A robot's wrist has a filling hole for gear grease, and it needs a closure that a fitter can take out from outside and put back. The hole is an 8 mm bore, 9.5 mm deep from a flat on the painted aluminium wrist, and then narrows to a 5 mm passage into the gear room; the closure must not stand above the flat, sees no pressure beyond that of churned grease, and is needed 1,200 times a year.

There is little pressure to hold, so a plain push-in plug on liquid gasket is enough, and the aluminium wrist needs no thread.

The plug is 7.96 mm in diameter, which leaves 0.02 mm a side for the gasket. At 9.2 mm long it rests on the step at the bottom of the bore and ends 0.3 mm below the flat.

A smooth sunk plug gives nothing to grip, so its outer end has an M4 thread 5 mm deep: a fitter turns in any M4 screw and pulls. The drilled hole stops about 1.8 mm short of the inner end, so no grease comes through. Stainless 303 turns easily from bar and stays clean without a coating.

CAD program (build123d, mm):

```python
"""Grease plug. z = 0 is the wrist's centre: the step in the bore is at z = 20.5, and the flat at z = 30."""

import math
from collections import namedtuple
from build123d import *

FIT = 0.04  # off the diameter of a pilot
LEAD, SHORT_LEAD = 0.5, 0.3  # lead-in chamfers
PITCH = {2: 0.4, 2.5: 0.45, 3: 0.5, 4: 0.7, 5: 0.8, 6: 1, 8: 1.25, 10: 1.5}
Side = namedtuple("Side", "name plane way")
TOP = Side("top", Plane.XY, 1)
CENTRE = (0, 0)
CUT = Mode.SUBTRACT
Flat = namedtuple("Flat", "name side level shape height", defaults=[4])
Contour = namedtuple("Contour", "name side level shape height")
Bore = namedtuple("Bore", "name side level at d depth fit lead", defaults=[False, LEAD])
SealLead = namedtuple("SealLead", "name side level at d depth angle", defaults=[30])  # the cone by which an O-ring enters a bore
Holes = namedtuple("Holes", "name side level points d depth kind through", defaults=["drill", False])
Turned = namedtuple("Turned", "start outside inside grooves cuts bore_grooves lead", defaults=[(), (), (), (), LEAD])


def plane_at(side, level, at=CENTRE, turn=0):
    """The plane at a level of a side, its z pointing outward."""
    p, a = side.plane, math.radians(turn)
    origin = p.origin + p.x_dir * at[0] + p.y_dir * at[1] + p.z_dir * (side.way * level)
    return Plane(origin, p.x_dir * math.cos(a) + p.y_dir * math.sin(a), p.z_dir * side.way)


def polar(r, angle, at=CENTRE):
    return at[0] + r * math.cos(math.radians(angle)), at[1] + r * math.sin(math.radians(angle))


def bearing_to(a, b):
    return math.degrees(math.atan2(b[1] - a[1], b[0] - a[0]))


def disc(d, at=CENTRE):
    return [(*at, d / 2)]


def arcs(shape, inset=0):
    """Centre, signed radius, first normal and sweep of each arc of a shape that is shrunk by inset."""
    if len(shape) == 1:
        return [(shape[0][:2], shape[0][2] - inset, 0, 360)]
    normals = [bearing_to(a, b) - math.degrees(math.acos((a[2] - b[2]) / math.dist(a[:2], b[:2])))
               for a, b in zip(shape, shape[1:] + shape[:1])]
    result = []
    for (u, v, r), first, last in zip(shape, normals[-1:] + normals, normals):
        sweep = (last - first) % 360 if r > 0 else -((first - last) % 360)
        radius = max(r - inset, 0.4) if r > 0 else min(r - inset, -0.4)
        shift = (r - inset - radius) / math.cos(math.radians(sweep / 2))
        result.append((polar(shift, first + sweep / 2, (u, v)), radius, first, sweep))
    return result


def section(side, level, shape, inset=0):
    """The sketch of a shape at a level."""
    runs = [[polar(r, first + sweep * k / 2, at) for k in range(3)] for at, r, first, sweep in arcs(shape, inset)]
    if len(shape) == 1:
        edges = [Edge.make_circle(shape[0][2] - inset, Plane((*shape[0][:2], 0)))]
    else:
        edges = [edge for run, following in zip(runs, runs[1:] + runs[:1])
                 for edge in (Edge.make_three_point_arc(*run), Edge.make_line(run[2], following[0]))]
    return Face(Wire(edges)).moved(side.plane.offset(side.way * level).location)


def prism(side, shape, low, high, inset=0, mode=Mode.ADD):
    extrude(section(side, low, shape, inset), amount=high - low, dir=side.plane.z_dir * side.way, mode=mode)


def spun(points, side=TOP, at=CENTRE, mode=Mode.ADD):
    """A revolve of (radius, level) points."""
    plane = plane_at(side, 0, at)
    profile = Face(Wire.make_polygon([plane.origin + plane.x_dir * r + plane.z_dir * z for r, z in points]))
    revolve(profile, axis=Axis(plane.origin, plane.z_dir), mode=mode)


def sleeve(outer, inner, low, high, mode=Mode.ADD):
    spun([(inner / 2, low), (outer / 2, low), (outer / 2, high), (inner / 2, high)], mode=mode)


def tap_drill(d):
    return 6.8 if d == 8 else round(d - PITCH[d], 2)


def drill_depth(holes):
    """How deep the drill's full diameter goes."""
    if holes.kind == "tap":
        return holes.depth + (0.5 if holes.through else 2.5 * PITCH[holes.d])
    return holes.depth + (0.5 if holes.through else 1 if holes.kind == "ream" else 0)


def hole_profile(cut):
    r = cut.d / 2
    if isinstance(cut, Bore):
        mouth = [(r + cut.lead, 0), (r, -cut.lead)] if cut.fit else [(r, 0)]
        return [(0, 0), *mouth, (r, -cut.depth), (0, -cut.depth)]
    if isinstance(cut, SealLead):
        return [(0, 0), (r + cut.depth * math.tan(math.radians(cut.angle)), 0), (r, -cut.depth), (0, -cut.depth)]
    if cut.kind == "sink":
        return [(0, 0), (r, 0), (0, -r)]
    if cut.through or cut.kind == "flat":
        return [(0, 0), (r, 0), (r, -cut.depth), (0, -cut.depth)]
    core, deep = {"tap": tap_drill, "ream": lambda d: d - 0.2, "drill": float}[cut.kind](cut.d) / 2, drill_depth(cut)
    step = [(core, -cut.depth), (core, -deep)] if core < r else []
    return [(0, 0), (r, 0), (r, -cut.depth), *step, (0, -deep - core * math.tan(math.radians(20)))]


def machine(cuts):
    """Cuts the machined features: flats and contours one by one, then all bores and holes."""
    holes = []
    for cut in cuts:
        if isinstance(cut, Flat):
            prism(cut.side, cut.shape, cut.level, cut.level + cut.height, mode=CUT)
        elif isinstance(cut, Contour):
            waste = section(cut.side, cut.level, disc(400)) - section(cut.side, cut.level, cut.shape)
            extrude(waste, amount=cut.height, dir=cut.side.plane.z_dir * cut.side.way, mode=CUT)
        else:
            hole = Solid.revolve(Face(Wire.make_polygon([(r, 0, z) for r, z in hole_profile(cut)])), 360, Axis.Z)
            points = cut.points if isinstance(cut, Holes) else [cut.at]
            holes += [hole.moved(plane_at(cut.side, cut.level, p).location) for p in points]
    if holes:
        add(holes, mode=CUT)


def turned_profile(piece):
    """The (radius, level) outline of a turned piece, its outer corners chamfered."""
    def stairs(steps):
        starts = [piece.start] + [end for _, end in steps]
        return [(d / 2, z) for (d, end), start in zip(steps, starts) for z in (start, end)]

    corners = stairs(piece.outside) + stairs(piece.inside or [(0, piece.outside[-1][1])])[::-1]
    points = []
    for a, b, c in zip(corners[-1:] + corners, corners, corners[1:] + corners[:1]):
        shortest = min(math.dist(a, b), math.dist(b, c))
        outer = (b[0] - a[0]) * (c[1] - b[1]) > (b[1] - a[1]) * (c[0] - b[0])
        if outer and shortest < 0.35:  # a step too low for a shoulder becomes a cone
            points.append(polar(0.8, bearing_to(b, max(a, c, key=lambda p: math.dist(p, b))), b))
        elif outer and b[0] and shortest > 0.85:
            size = piece.lead if shortest > 2.4 else SHORT_LEAD
            points += [polar(size, bearing_to(b, a), b), polar(size, bearing_to(b, c), b)]
        else:
            points.append(b)
    return [(round(r, 3), round(z, 3)) for r, z in points]


WRIST_D = 60
PLUG_D, PLUG_SEAT = 8, 20.5
GREASE_PLUG = Turned(PLUG_SEAT, [(PLUG_D - FIT, WRIST_D / 2 - 0.3)], cuts=[Holes("pulling thread", TOP, WRIST_D / 2 - 0.3, [CENTRE], 4, 5, "tap")])
piece = GREASE_PLUG

with BuildPart() as part:
    spun(turned_profile(piece))
    for d, low, high in piece.grooves:
        sleeve(d + 6, d, low, high, mode=CUT)
    for d, low, high in piece.bore_grooves:
        prism(TOP, disc(d), low, high, mode=CUT)
    machine(piece.cuts)

result = part.part
```
